A support belt carries a metal stiffener that presses on the pelvis. Between metal and wearer goes a padding layer that also gives the belt its body.

1. It lies inside the stiffener, 3.5 mm under the belt's outer face. In plan that face is flat for 70 mm each side of the spine, then follows a 105 mm radius through 90°, 30 mm straight, and a 150 mm radius through 74°.
2. Heights from the belt's datum: the belt's edges are at -138 and -2 at the spine, rise to 28 at the hips' upper edge, and close to -72 and -11 near the front.
3. Four nuts, 8.7 mm across and 2 mm high, with screw ends 0.5 mm beyond them, stand toward it at (±55, -30) and (±62, -98.5). So do two screw heads, spanning 24.5 mm, at z -30 on the spine line; they end 0.2 mm short of it.
4. It must not soak up sweat or rain.
5. 200 a year.

Closed-cell foam takes up no water and needs no tool, so the core is cut flat from 8 mm sheet by laser and bent round the belt as it is sewn in. Flat it is about 880 mm long, one piece from front end to front end, so no seam lies over a hip.

It fills the belt's full outline: 136 mm high at the spine and about 60 mm at the front ends. The stiffener's edges therefore always have foam under them.

Eight millimetres is well over the 2.5 mm of the nuts and their screw ends. Even so, the core is cut right through at each one, with 12 mm holes, so that no nut is pressed toward the wearer through squeezed foam. One 27 mm hole does the same for both screw heads on the spine line.

The part in CadQuery (millimetres):

```python
"""Belt core, bent as worn. x is forward, with the belt's outer face at x = 35 on the spine line; z is up from the belt's datum."""

import math
import cadquery as cq

SIDES = (-1, 1)
CLOTH = 1
NARROW = 25
CLEVIS_Z = -30
BAND_Z = -116
KEEPER_RIB = 9
CHANNEL_PLAY = 1
PLATE_X = 25
PLATE = 10
BEAM_Z = BAND_Z + (NARROW + CHANNEL_PLAY + KEEPER_RIB) / 2
BELT_SCREWS = [(side * y, z) for y, z in ((55, CLEVIS_Z), (62, BEAM_Z)) for side in SIDES]
HEADS_D = 27
HIP_FRAME = 2.5
BELT_X = PLATE_X + PLATE
BELT_BACK, BELT_HIP_R, BELT_SIDE, BELT_FRONT_R, BELT_FRONT, BELT_END = 70, 105, 30, 150, 74, 5  # plan
BELT_FOAM = 8
BELT = 2 * CLOTH + HIP_FRAME + BELT_FOAM
BELT_CENTRE = 173
BELT_EDGES = [(0, -138, -2), (27, -138, -2), (52, -122, 10), (78, -97, 28), (99, -81, 28), (121, -74, 14), (150, -72, -11), (180, -72, -12)]  # degrees from the spine, low, high
FOAM_HOLE = 12


def smooth(rows, x):
    """The values at x of a curve that runs through rows (x, value, ...) and never overshoots them."""
    x = min(max(x, rows[0][0]), rows[-1][0])
    k = min(sum(row[0] <= x for row in rows), len(rows) - 1) - 1
    step = rows[k + 1][0] - rows[k][0]
    t, values = (x - rows[k][0]) / step, []
    for i in range(1, len(rows[0])):
        rates = [(b[i] - a[i]) / (b[0] - a[0]) for a, b in zip(rows, rows[1:])]
        slopes = [rates[0], *(2 * p * q / (p + q) if p * q > 0 else 0 for p, q in zip(rates, rates[1:])), rates[-1]]
        values.append((1 - t) ** 2 * ((1 + 2 * t) * rows[k][i] + t * step * slopes[k]) + t * t * ((3 - 2 * t) * rows[k + 1][i] + (t - 1) * step * slopes[k + 1]))
    return values


def along(place, length, angle):
    """The place so far along a straight or a fold: x along the strip, y up, z its face."""
    if not angle:
        return place * cq.Location((length, 0, 0))
    radius = length / math.radians(angle)
    return place * cq.Location((0, 0, radius)) * cq.Location((0, 0, 0), (0, -1, 0), angle) * cq.Location((0, 0, -radius))


def belt_edges(place):
    x, y, _ = place.toTuple()[0]
    return smooth(BELT_EDGES, math.degrees(math.atan2(abs(y), BELT_CENTRE - x)))


def section(place):
    (low, high), z = belt_edges(place), BELT_FOAM / 2
    return cq.Wire.makePolygon([(0, low, -z), (0, high, -z), (0, high, z), (0, low, z)], close=True).moved(place)


def straight(place, length):
    count = 3 * max(math.ceil(length / 10), 3)
    low, high = [], []
    for k in range(count + 1):
        x = length * k / count
        bottom, top = belt_edges(along(place, x, 0))
        low.append((x, bottom))
        high.append((x, top))
    return (
        cq.Workplane(cq.Plane(place))
        .spline(low)
        .lineTo(*high[-1])
        .spline(high[-2::-1], includeCurrent=True)
        .close()
        .extrude(BELT_FOAM / 2, both=True)
    )


def fold(place, length, angle):
    count = max(math.ceil(length / 10), math.ceil(angle / 15), 3)
    sections = [section(along(place, length * k / count, angle * k / count) if k else place) for k in range(count + 1)]
    return cq.Workplane(obj=cq.Solid.makeLoft(sections))


depth = CLOTH + HIP_FRAME + BELT_FOAM / 2  # of the core's middle, under the belt's outer face

# length and angle of each step, from the spine to the belt's end
wing = [
    (BELT_BACK, 0),
    (math.radians(90) * (BELT_HIP_R - depth), 90),
    (BELT_SIDE, 0),
    (math.radians(BELT_FRONT) * (BELT_FRONT_R - depth), BELT_FRONT),
    (BELT_END, 0),
]

# back from the spine to the right end, then round to the left one
place = cq.Plane((BELT_X + depth, 0, 0), (0, 1, 0), (1, 0, 0)).location
for length, angle in wing:
    place = along(place, -length, -angle)

piece = cq.Workplane()
for length, angle in [*wing[:0:-1], (2 * BELT_BACK, 0), *wing[1:]]:
    piece = piece.union(fold(place, length, angle) if angle else straight(place, length))
    place = along(place, length, angle)

back = cq.Workplane("YZ", origin=(BELT_X, 0, 0))
screw_holes = back.pushPoints(BELT_SCREWS).circle(FOAM_HOLE / 2).extrude(BELT)
heads_hole = back.center(0, CLEVIS_Z).circle(HEADS_D / 2).extrude(BELT)

result = piece.cut(screw_holes).cut(heads_hole)
```
